- Job: close the front of a robot hand's wrist, carry its terminal board and anchor the arm's cable, so that a tug doesn't reach the plug.
- Datum: centre of the mounting face; y to the back of the hand, z to the fingers.
- Wrist flange: 5.6 mm thick, front flat at y −26, with a 19.2 mm wide slot open to the front. Two 2 mm dowels stand 4 mm out of the flat at x ±12.5, z 2.8. M2 threads at x ±4.5, y 17.5.
- Board: 18 mm wide, y −31.5 to −1, upper face at z 5.6, 1.6 mm screws at x −3, y −21 and x 3, y −10.5. Its socket faces forward below z 4.6; with its plug it needs 17 mm of width.
- A 7.5 mm wire tube stands at x 0, y 7.
- Keep 8 mm radius free round four bolts at x and y ±17.7, for a spanner.
- Room: below z 23.
- Dry laboratory; 40 a year.

The hood combines a roof, a board mount and a cable anchor in a small space, so I print it in PA12 by laser sintering; forty a year don't justify a mould.

A low arch, 9.6 mm above the mounting face at its crest, lies on the flange and drops in front of its flat. Above the flange its sides are cut back to 12.3 mm from the centre and hollowed round the bolts for the spanner.

The cable's pull toward the arm goes into the two dowels, a sideways pull into the one at x −12.5 alone. A pull straight forward slides along them, so the two M2 screws take that. The dowel at x −12.5 sits in a 2.2 mm round hole, the other in a slot 3 mm long, so an error in the printed spacing doesn't jam them. Close by, a 3.2 × 1.3 mm tunnel passes a cable tie under a bridge 10 mm long. The tunnel's ends open upward, which leaves the bridge about 1 mm thick at its edges instead of feathering out.

A 17.5 mm window frees the socket. Its upper corners are rounded at only 0.3 mm, which leaves 17.3 mm at z 4.6, where socket and plug need 17 mm; a 1.5 mm radius would leave 15.6 mm. The wire tube stands in a recess 1.5 mm deep. The M2 heads are sunk, with 1.6 mm of nylon under them.

CAD program (build123d, mm):

```python
"""Wrist hood."""

import math
from build123d import *

END_PLAY = 0.1
CLEAR = 0.3
CLEARANCE = {1.6: 1.8, 2: 2.4, 2.5: 2.9, 3: 3.4}
COUNTERBORE = {2: 4.3, 2.5: 5, 3: 6}
DOWEL_D = 2
WRIST_T = 5.6
WRIST_PCD = 50
WRIST_FLAT = -26
WRIST_SLOT = 19.2
SPANNER_R = 8
HOOD_R, HOOD_TOP, HOOD_Y, SOCKET_WINDOW = 25.5, 9.6, (-35, 21), (17.5, 4.7)
HOOD_ARCH = (20, 3.4, 0.7)  # the sunk arch round the socket's window: width, rim over it, depth
HOOD_SCREWS, HOOD_SEAT, TIE_TUNNEL = [(-4.5, 17.5), (4.5, 17.5)], 7.2, (-31, -27.8, 6.7, 8)
HOOD_DOWELS, HOOD_DOWEL_L = [(x, WRIST_FLAT, WRIST_T / 2) for x in (-12.5, 12.5)], 8  # beside the tie, both take the cable's pull in z, the first alone in x; the M2 screws take it in y
HOOD_SOCKET_D, HOOD_SLOT_L, TIE_BRIDGE = DOWEL_D + 2 * END_PLAY, 3, 10  # one dowel locates the hood, the other lies in a slot; the tunnel's roof
POST_D = 7.5
POST_BORE = 4.6
POST_Y = 7
POST_SPIGOT = 1.5
TERMINAL_Y = (-31.5, -1)
TERMINAL_SCREWS = [(-3, -21), (3, -10.5)]
TERMINAL_PILOT = 1.25
X, Y, Z = Vector(1, 0, 0), Vector(0, 1, 0), Vector(0, 0, 1)
ADD, CUT, KEEP = Mode.ADD, Mode.SUBTRACT, Mode.INTERSECT
SIDES, FAR = (-1, 1), 120


def polar(radius, angle, u=0, v=0):
    return u + radius * math.cos(math.radians(angle)), v + radius * math.sin(math.radians(angle))


def point(place, x=0, y=0, z=0):
    return (place * Pos(x, y, z)).position


def way(place, direction):
    return point(place, *direction) - place.position


def aim(at, along, across=None):
    """The place at a point whose z runs along a direction."""
    return Plane(origin=at, z_dir=along, x_dir=across).location


WRIST_BOLTS = [polar(WRIST_PCD / 2, 45 + 90 * k) for k in range(4)]


def belt(*stops):
    """The outline that a taut belt takes, anticlockwise, round (u, v, radius); a negative radius is hollow, none is a corner."""
    stops = [(Vector(*s[:2]), s[2] if len(s) > 2 else 0) for s in stops]
    spans = []
    for (a, ra), (b, rb) in zip(stops, stops[1:] + stops[:1]):
        lean = math.degrees(math.acos(max(-1, min(1, (ra - rb) / (b - a).length))))
        out = (b - a).normalized().rotate(Axis.Z, -round(lean, 4))
        spans.append((a + out * ra, b + out * rb, out.rotate(Axis.Z, 90)))
    with BuildSketch(mode=Mode.PRIVATE) as sketch:
        with BuildLine():
            for (start, end, heading), (onward, _, _) in zip(spans, spans[1:] + spans[:1]):
                if (end - start).length > 1e-5:
                    Line(start, end)
                if (onward - end).length > 1e-5:
                    TangentArc(end, onward, tangent=heading)
        make_face()
    return sketch.sketch


def outline(*corners, r=0):
    """A polygon through (u, v) or (u, v, fillet radius)."""
    if sum(a[0] * b[1] - a[1] * b[0] for a, b in zip(corners, corners[1:] + corners[:1])) < 0:
        corners = corners[::-1]
    stops = []
    for before, corner, after in zip(corners[-1:] + corners[:-1], corners, corners[1:] + corners[:1]):
        at, radius = Vector(*corner[:2]), corner[2] if len(corner) > 2 else r
        back, on = (Vector(*before[:2]) - at).normalized(), (Vector(*after[:2]) - at).normalized()
        centre = at + (back + on).normalized() * radius / math.sin(math.radians(back.get_angle(on)) / 2) if radius else at
        stops.append((centre.X, centre.Y, math.copysign(radius, on.cross(back).Z)))
    return belt(*stops)


def rect(u0, u1, v0, v1, r=0):
    return outline((u0, v0), (u1, v0), (u1, v1), (u0, v1), r=r)


def band(width, v0, v1, r=0):
    return rect(-width / 2, width / 2, v0, v1, r)


def disc(u, v, radius):
    with BuildSketch(mode=Mode.PRIVATE) as sketch:
        with Locations((u, v)):
            Circle(radius)
    return sketch.sketch


def along_x(sketch, x0, x1, mode=ADD):
    """Extrudes a sketch drawn in (y, z)."""
    extrude(Plane.YZ.offset(x0) * sketch, x1 - x0, dir=X, mode=mode)


def along_y(sketch, y0, y1, mode=ADD):
    """Extrudes a sketch drawn in (x, z)."""
    extrude(Plane.XZ.offset(-y0) * sketch, y1 - y0, dir=Y, mode=mode)


def along_z(sketch, z0, z1, mode=ADD, place=Location()):
    """Extrudes a sketch drawn in (x, y)."""
    extrude(place * Pos(0, 0, z0) * sketch, z1 - z0, dir=way(place, Z), mode=mode)


def turned(sketch, mode=ADD, place=Location()):
    """Revolves a sketch drawn in (radius, z)."""
    revolve(place * (Plane.XZ * sketch), Axis(place.position, way(place, Z)), mode=mode)


def bore(at, along, d, depth, lead=0):
    """A hole from a face, with its lead-in chamfer."""
    mouth = [(d / 2 + lead, 0), (d / 2, lead)] if lead else [(d / 2, 0)]
    turned(outline((0, 0), *mouth, (d / 2, depth), (0, depth)), CUT, aim(at, along))


def spanner_room():
    for x, y in WRIST_BOLTS:
        along_z(disc(x, y, SPANNER_R), 0, FAR, CUT)


width, rim, depth = HOOD_ARCH
with BuildPart() as arch:
    along_y(disc(0, HOOD_TOP - HOOD_R, HOOD_R - rim), HOOD_Y[0], WRIST_FLAT)
    along_y(band(width, -1, HOOD_TOP), -FAR, 0, KEEP)
    along_z(disc(0, 0, -HOOD_Y[0] - 0.5 - depth), -FAR, FAR, CUT)
with BuildPart() as hood:
    along_y(disc(0, HOOD_TOP - HOOD_R, HOOD_R), *HOOD_Y)
    along_x(outline((-FAR, 0), (WRIST_FLAT - 0.2, 0), (WRIST_FLAT - 0.2, WRIST_T), (FAR, WRIST_T), (FAR, FAR), (-FAR, FAR)), -FAR, FAR, KEEP)
    along_z(disc(0, 0, -HOOD_Y[0] - 0.5), 0, FAR, KEEP)
    for s in SIDES:
        along_z(rect(s * 12.3, s * FAR, WRIST_FLAT - 0.2, FAR), 0, FAR, CUT)  # no feather edge
    spanner_room()
    at, (x, y, z), reach = *HOOD_DOWELS, HOOD_DOWEL_L / 2 + CLEAR
    bore(at, -Y, HOOD_SOCKET_D, reach)
    along_y(belt(*((x + s * (HOOD_SLOT_L - HOOD_SOCKET_D) / 2, z, HOOD_SOCKET_D / 2) for s in SIDES)), y - reach, y, CUT)
    add(arch.part, mode=CUT)
    along_y(band(SOCKET_WINDOW[0], -FAR, SOCKET_WINDOW[1], 0.3), -FAR, 0, CUT)  # larger corners would foul the socket and its plug
    along_z(band(WRIST_SLOT, TERMINAL_Y[0] - CLEAR, 0, 1.5), 0, WRIST_T, CUT)
    along_x(rect(*TIE_TUNNEL, 0.4), -FAR, FAR, CUT)  # the arm's cable is tied down here
    for s in SIDES:  # its mouths open upward, so that the roof ends 1 mm thick
        along_x(rect(*TIE_TUNNEL[:3], FAR, 0.4), s * TIE_BRIDGE / 2, s * FAR, CUT)
    bore((0, POST_Y, 0), Z, POST_BORE + 1, FAR)
    bore((0, POST_Y, HOOD_TOP - POST_SPIGOT), Z, POST_D + CLEAR, FAR)
    for x, y in HOOD_SCREWS:
        bore((x, y, 0), Z, CLEARANCE[2], FAR)
        bore((x, y, HOOD_SEAT), Z, COUNTERBORE[2], FAR)
    for x, y in TERMINAL_SCREWS:
        bore((x, y, WRIST_T), Z, TERMINAL_PILOT, FAR)

result = hood.part
```
